- Job: ends a robot turret's swing, in both directions, by hitting a fixed buffer.
- It hangs from the turret's underside, its middle 213 mm from the swivel axis. Heights count down from the floor of its slot.
- Slot: 56.1 long along the swing, 46 wide, 8 deep, with two M12 threads 28 apart along its length, 22 deep. Its cheeks are ductile iron, and have their full depth only out to the turret's edge, at 216 radius.
- Buffer: a sleeve 40 across on the same 213 radius, from 16 to 52 down, on a seat at 52.
- The base's rim, of 191 radius, turns past on the inside.
- The turret must swing 165° each way from the point opposite the buffer.
- Push at the buffer: 13 kN.
- Outside all seals; 400 needed yearly.

A plain block does this: 56 × 32 × 36 mm, milled from C45 flat bar in two set-ups and painted, except on the seat face and the 8 mm that enter the slot.

The 56 length fills the slot with 0.1 mm of play, so a cheek takes the push and the screws are spared the shear. Paint of some 0.06 mm on each end would use up that play, so these 8 mm are masked. The cheek ends at the turret's edge and meets only 14 mm of the block's width. It bears 13,000 / (8 × 14) = 116 MPa, under half the yield of ductile iron, some 250 MPa. Half the length plus the sleeve's radius is 48 mm, and sin⁻¹(48 / 213) = 13°, so the turret stops at 167°, 2° past its range.

A height of 36 meets the sleeve over 20 mm and stays 16 mm above its seat. At 32 wide, the inner face runs on a radius of 197, 6 mm outside the rim.

The push also tips the block: 13 kN × 22 mm over a 42 mm lever pulls the far screw with 7 kN, which an M12 carries easily. The heads sink into 20 mm counterbores, 14 deep.

CAD program (FreeCAD, mm):

```python
"""Stop dog."""

import FreeCAD as App
import Part
from FreeCAD import Vector

CLEAR = {3: 3.4, 4: 4.5, 5: 5.5, 6: 6.6, 8: 9, 10: 11, 12: 13.5, 16: 17.5}
BLOCK_CORNER = 3
BLOCK_SPOTS = [(14, 0), (-14, 0)]
STOP_THREAD = 12
size, sunk = (56, 32, 36), 14  # size, depth of the screws' heads


def make_block(size, sunk):
    width, depth, height = size
    block = Part.makeBox(width, depth, height, Vector(-width / 2, -depth / 2, 0))
    upright = [e for e in block.Edges if e.BoundBox.ZLength > height / 2]
    block = block.makeFillet(BLOCK_CORNER, upright)
    holes = []
    for x, y in BLOCK_SPOTS:
        holes.append(Part.makeCylinder(CLEAR[STOP_THREAD] / 2, height + 2, Vector(x, y, -1)))
        holes.append(Part.makeCylinder(20 / 2, sunk + 1, Vector(x, y, height - sunk)))
    return block.cut(holes[0].multiFuse(holes[1:])).removeSplitter()


result = make_block(size, sunk)
Part.show(result)
```
